A display hand's thumb turns by 90° about its own length, set by hand, and curls at a flexing joint beyond. This link does both. Datum: z to the tip, y from the thumb's back.

- Two-part base: bore 9.1 about y 6.5, to z −15; wall from z −6.1 to −4.1; behind it, at x below 0, a half-round room, radius 6.4, to z −9; before it a room of radius 6. An O-ring 9 × 1.5 sits in the bore at z −12.7.
- A 3 mm sleeve, which ends here, and a 3.5 mm ribbon come through the bore. The ribbon ends on a sensor board under the shell's back, y 1.3 to 2.1: 6.4 wide from z 15.75, and 4.6 wide from z 18.25 to 23.65.
- Shell over it to z 24.75, inside back at y 1.3, pinned by a 5.6 × 2.5 bar across z 13.5, from y 5.1.
- Hinge strip 7 wide, y 1.3 to 3.3, recessed in its back for the board's narrow end; barbs 9.6 wide at z 18.35 to 20.35.
- Next link: tongue 3.6 thick; keels slanted at 45° from y 6.75, z 30.25 to y 13.3; stop at 80°.
- The tendon needs a lever of about 9 from y 2.25. Pull 10 N, at worst 50 N.
- 20,000 a year.

Sleeve and ribbon have to pass through the turning joint, so the link ends in a hollow journal, 9 mm across. Its bore is a slot of 6.6 × 4.2 mm, which widens a little toward its mouth and leaves walls of about 1.1 mm there.

A collar before the base's wall and a lug behind it hold the thumb lengthwise with about 0.3 mm of play. The lug fills a quarter turn of the half-round room, so it gives exactly 90° between stops. The O-ring rubs on the plain journal, which needs no groove.

The sleeve ends in a socket at y 8, about as deep as the journal allows. That alone would give too short a lever. A saddle inside leads the tendon out to y 11.2, or 8.95 mm from the strip's neutral layer. Stop faces on the keels, just beyond the tendon's depth, end the curl at 80°.

On its way to the saddle the tendon turns by about 24° over the edge of the socket's hole, at z 3.25. A square edge would chafe it, so this one has the same round as the saddle, 0.6 mm. It is cut from the tip's end along the channel after moulding. The saddle lies only 1.2 mm from the hole's axis, and the cutter for a full quarter round would touch it. So the round is 0.4 mm deep: it turns through 42°, more than the tendon does, and leaves the hole's mouth 1.5 mm wide.

I mould it in acetal, which turns well in the base. The parting steps to the journal's axis, and a slide from behind cores the bore. The bar's way through the keels takes two more slides, one from each side.

The model, in CadQuery:

```python
"""Thumb root. The thumb's first link, on a hollow journal. Its collar and its lug lie on the two sides of the thumb base's end wall, and the lug limits the turn"""

import math
import cadquery as cq

DRAFT = 1
PLAY = 0.2
LEAD_IN = 0.4
SKIN = 1.3  # wall of the segment shells
GAP = 4.5  # between shells
SEGMENTS = {"long": (25, 13, 6), "medium": (22.5, 13, 4), "short": (19, 11.7, 4)}  # length, depth, radius
WINDOW_L = 5.6
WINDOW_H = 2.5
KEYS = {"segment": (5.1, 9.6), "tip": (4.3, 8.4)}  # the gold keys in the windows: depth of their tops, half their length
KEY_GRIP = 0.04
STRIP_W = 7
STRIP_T = 2
STRIP_NECK = 1.6
STRIP_GRIP = 0.1
LINK_SET, TAB_END, BARB_END = 1, 4.4, 6.4  # from a shell's end: where its link begins, and where a strip's tab and its barbs end
NEUTRAL = 2.25  # depth of the layer that keeps its length: the floor of the ribbon's groove
FOLD_R = (GAP + 2 * LINK_SET) * 2 / math.pi  # that layer's radius in a right angle
FOLD_Y = NEUTRAL + FOLD_R  # depth of that arc's centre
PIVOT = FOLD_Y - GAP / 2 - LINK_SET  # depth of the line that a hinge then has turned about
LINK_W, KEEL_W, EYE_W = 9.6, 7, 3.8  # a link's plate, its two keels, and the channel between them
GUIDE_SKIRT, GUIDE_RELIEF, GUIDE_LEAD = 1.1, 2.3, 0.5  # under each strip a tongue runs into a fork as the hinge bends, and takes its twist
FOLD_STOP_H = 2  # of the stop faces on a root's keels, which end the bend of a digit's first hinge
CHEEK_Y = 1.9
SEAT_Y = SKIN + STRIP_T
PLATE_Y = 4.2
KEEL_Y = 9.2
TENDON_D, TENDON_SLIT, SLEEVE_D, SLEEVE_GRIP = 0.8, 1, 3, 0.1  # braided UHMWPE line, which only pulls, in a PTFE sleeve 1 x 3
RUNG, RUNG_R, RUNGS = 1.6, 0.6, {"deep": (11.2, 7.2), "low": (8, 5.4), "thumb": (11.2, 8.8), "saddle": (8.8, 13.6)}  # depth of the tendon, distance from the shell's end; the tendon passes the saddle on its palm side, 2.4 deeper than the figure here
THUMB_BEND = 80
CARD_T = 0.8
CARD_MIDDLE_W = 6.4
ROOT_CARD_END = 9
CARD_Y, TAIL_SLOT_L = SKIN + CARD_T, 2
RIBBON_W = 3.5
RIBBON_Y = 4.6
THUMB_AT = (-20.8, -6.5, 33)
SWIVEL, SWIVEL_Y, SWIVEL_R, SWIVEL_END = 90, -THUMB_AT[1], 4.5, -15  # the thumb's root turns in the two-part base, so that the thumb's pad can face the fingers
SWIVEL_COLLAR, SWIVEL_LUG = (5.8, -4, -1.5), (6.2, -8.8, -6.3)  # radius, from, to


def slab(x0, x1, z0, z1, y0, y1, taper=0.0):
    """A rectangle in x and z, drawn out from y0 to y1, narrowing by the taper."""
    width, height = abs(x1 - x0), abs(z1 - z0)
    base = cq.Workplane("XZ", origin=((x0 + x1) / 2, y0, (z0 + z1) / 2)).rect(width, height)
    if not taper:
        return base.extrude(y0 - y1)
    inset = 2 * abs(y1 - y0) * math.tan(math.radians(taper))
    return base.workplane(offset=y0 - y1).rect(width - inset, height - inset).loft(ruled=True)


def key_way(kind, at):
    """The way of a gold key: through the two windows in a shell's sides, and through its link."""
    top, tight = KEYS[kind][0], KEY_GRIP / 2
    return slab(-30, 30, at - WINDOW_L / 2 + tight, at + WINDOW_L / 2 - tight, top + tight, top + WINDOW_H - tight)


def rung_place(end):
    """The depth of a rung's top, and z of its two sides."""
    at, way, kind = end
    y, near = RUNGS[kind]
    return y + TENDON_D / 2, at + way * near, at + way * (near + RUNG)


def rung(end):
    top, near, far = rung_place(end)
    half = EYE_W / 2 + 0.7
    return slab(-half, half, near, far, top, top + RUNG).edges("|X").fillet(RUNG_R)


def keel_end(end):
    """The keels' outline from an end to its rung: slanted, so that neighbours fold together."""
    at, way, _ = end
    top, near, far = rung_place(end)
    low, corner = top + RUNG + 0.1, near + way * 0.35
    return [(PLATE_Y - 0.5, at + way * LINK_SET), (low - abs(corner - at) + LINK_SET, at + way * LINK_SET), (low, corner), (low, far + way * 0.4)]


def spot(frame, x, y, z):
    return (frame * cq.Location((x, y, z))).toTuple()[0]


def root_keel_end(end, bend):
    """The same for a root, with a stop that the next link's slant meets at full bend. It lies as far out as the tendon, so a hard pull doesn't pry at the strip, and it clears the rubber sensor band round the next segment."""
    plate, slant, (low, _), tail = keel_end(end)
    folded = cq.Location((0, PIVOT, end[0] + GAP / 2), (1, 0, 0), -bend) * cq.Location((0, -PIVOT, GAP / 2))
    (_, ay, az), (_, by, bz) = (spot(folded, 0, y, z) for y, z in keel_end((0, 1, "deep"))[1:3])
    face = [(y, az + (y - ay) * (bz - az) / (by - ay)) for y in (low - FOLD_STOP_H, low)]
    front = face[0][1] + PLAY / 2
    return [plate, slant, (slant[0] + slant[1] - front, front), *face, tail]


def rung_windows(ends, width=EYE_W):
    """From the back, the channel is open over the rungs and, at a far end, between the prongs of the fork."""
    at = ends[0][0]
    windows = slab(-width / 2, width / 2, at, at - GUIDE_RELIEF, PLATE_Y + 0.4, -1, -DRAFT)
    for end in ends:
        top, near, far = rung_place(end)
        windows = windows.union(slab(-width / 2, width / 2, near + 0.4, far - 0.4, top + RUNG / 2, -1, -DRAFT))
    return windows


def guide(at):
    """A far end's fork, with a lead-in. The strip folds over its round back."""
    radius, depth = FOLD_Y - SKIN - STRIP_NECK - PLAY / 2, FOLD_Y + GUIDE_SKIRT
    start, root = at - LINK_SET, at - GUIDE_RELIEF - 1
    tip, lead = start + radius + 0.1, start + radius - GUIDE_LEAD
    bevel = GUIDE_LEAD + 0.1
    side = (
        cq.Workplane("YZ")
        .center(FOLD_Y, start)
        .circle(radius)
        .extrude(LINK_W / 2, both=True)
        .union(slab(-LINK_W / 2, LINK_W / 2, root, start, SEAT_Y, depth))
    )
    return (
        cq.Workplane("XZ", origin=(0, SEAT_Y, 0))
        .polyline([(KEEL_W / 2, root), (EYE_W / 2, root), (EYE_W / 2, lead), (EYE_W / 2 + bevel, tip), (KEEL_W / 2, tip)])
        .close()
        .extrude(SEAT_Y - depth)
        .mirror("YZ", union=True)
        .intersect(side)
    )


def link_body(z0, z1, keel, ends):
    """A plate with seats for the hinge's tab and a board, on two keels with this outline; the tendon runs in the channel between them."""
    at = ends[0][0]
    channel = slab(-EYE_W / 2, EYE_W / 2, z0 - 1, z1 + 1, PLATE_Y, 16, -0.6).cut(rung_windows(ends, LINK_W))
    card, tab = (CARD_MIDDLE_W + PLAY) / 2, (STRIP_W - STRIP_GRIP) / 2
    link = (
        slab(-KEEL_W / 2, KEEL_W / 2, z0 - 1, z1 + 1, PLATE_Y, 16, 0.6)
        .intersect(cq.Workplane("YZ").polyline(keel).close().extrude(LINK_W / 2, both=True))
        .union(slab(-LINK_W / 2, LINK_W / 2, z0, z1, CHEEK_Y, PLATE_Y))
        .cut(channel)
        .cut(slab(-card, card, z0, z1, CARD_Y, 0))
        .union(guide(at))
        .cut(slab(-tab, tab, at, at - BARB_END, SEAT_Y, 0))
        .cut(slab(-LINK_W, LINK_W, at - TAB_END, at - BARB_END, SEAT_Y, 0))
        .cut(rung_windows(ends))
    )
    for end in ends:
        link = link.union(rung(end))
    return link


def sleeve_socket(y, mouth, floor, out):
    """Along z: the socket that grips a sleeve and bears its whole end, and the tendon's hole beyond it. The hole's far edge is rounded after moulding, for the tendon turns over it."""
    brim = out + RUNG_R - LEAD_IN  # the round begins LEAD_IN inside the hole; what lies past its end is open channel
    r, hole = (SLEEVE_D - SLEEVE_GRIP) / 2, TENDON_SLIT / 2 + 0.1
    return (
        cq.Workplane("XZ", origin=(0, y, 0))
        .moveTo(0, mouth)
        .lineTo(r + LEAD_IN, mouth)
        .lineTo(r, mouth + LEAD_IN)
        .lineTo(r, floor)
        .lineTo(hole, floor)
        .lineTo(hole, brim - RUNG_R)
        .tangentArcPoint((hole + RUNG_R, brim), relative=False)
        .lineTo(hole + 2 * RUNG_R, brim)
        .lineTo(hole + 2 * RUNG_R, brim + PLAY)
        .lineTo(0, brim + PLAY)
        .close()
        .revolve(360, (0, 0, 0), (0, 1, 0))
    )


THUMB_LINK_END, THUMB_SADDLE = ((GAP / 2 + SEGMENTS["medium"][0], -1, kind) for kind in ("thumb", "saddle"))  # the tendon passes under the saddle, which gives it its lever
THUMB_HUB_END, THUMB_TENDON_Y, THUMB_SLEEVE_END, THUMB_TAIL_AT = GAP / 2 + LINK_SET, RUNGS["low"][0], 1.5, 7.8


def swivel_bore():
    """The way of sleeve and ribbon through the thumb's root; near its end they part."""
    fork = THUMB_SLEEVE_END - 4
    length, width = 2 * SWIVEL_R - 2.4, SLEEVE_D + 1.2
    spread = 2 * (fork - SWIVEL_END) * math.tan(math.radians(0.6))
    ribbon = (
        cq.Workplane("XY", origin=(0, RIBBON_Y + 0.2, fork))
        .rect(RIBBON_W + PLAY, 1.2)
        .extrude(THUMB_HUB_END - fork)
        .edges("|Z")
        .fillet(0.3)
    )
    return (
        cq.Workplane("XY", origin=(0, SWIVEL_Y, fork))
        .slot2D(length, width, 90)
        .workplane(offset=SWIVEL_END - fork)
        .slot2D(length + spread, width + spread, 90)
        .loft(ruled=True)
        .union(ribbon)
        .union(sleeve_socket(THUMB_TENDON_Y, fork, THUMB_SLEEVE_END, THUMB_HUB_END))
    )


end, (collar, c0, c1), (lug, l0, l1) = THUMB_LINK_END[0], SWIVEL_COLLAR, SWIVEL_LUG
far = root_keel_end(THUMB_LINK_END, THUMB_BEND)
root = link_body(THUMB_HUB_END, end - LINK_SET, [(far[0][0], THUMB_HUB_END), (KEEL_Y, THUMB_HUB_END), *far[::-1]], [THUMB_LINK_END, THUMB_SADDLE])
for way in (-1, 1):  # the ribbon runs between these
    root = root.union(slab(way * (EYE_W - 0.3 + PLAY) / 2 if False else way * (RIBBON_W + PLAY) / 2, way * KEEL_W / 2, THUMB_HUB_END, end - ROOT_CARD_END - PLAY / 2, SKIN, CARD_Y)) if False else root.union(slab(way * (EYE_W + PLAY) / 2, way * KEEL_W / 2, THUMB_HUB_END, end - ROOT_CARD_END - PLAY / 2, SKIN, CARD_Y))

journal = (
    cq.Workplane("XZ", origin=(0, SWIVEL_Y, 0))
    .polyline([(0, SWIVEL_END), (SWIVEL_R - LEAD_IN, SWIVEL_END), (SWIVEL_R, SWIVEL_END + LEAD_IN), (SWIVEL_R, c0), (collar, c0), (collar, c1), (SWIVEL_R, c1), (SWIVEL_R, THUMB_HUB_END), (0, THUMB_HUB_END)])
    .close()
    .revolve(360, (0, 0, 0), (0, 1, 0))
)
stop = cq.Workplane(cq.Plane((0, SWIVEL_Y, l0), (-1, 0, 0), (0, 0, 1))).cylinder(l1 - l0, lug, angle=180 - SWIVEL, centered=(True, True, False))

result = (
    root.cut(key_way("segment", (GAP / 2 + end) / 2))
    .cut(slab(-EYE_W / 2, EYE_W / 2, THUMB_TAIL_AT, THUMB_TAIL_AT - TAIL_SLOT_L, PLATE_Y, 0, -DRAFT))  # here the last ribbon drops into the channel
    .cut(slab(-EYE_W / 2, EYE_W / 2, end - ROOT_CARD_END, end - BARB_END, NEUTRAL, 0))
    .union(journal)
    .union(stop)
    .cut(swivel_bore())
)
```
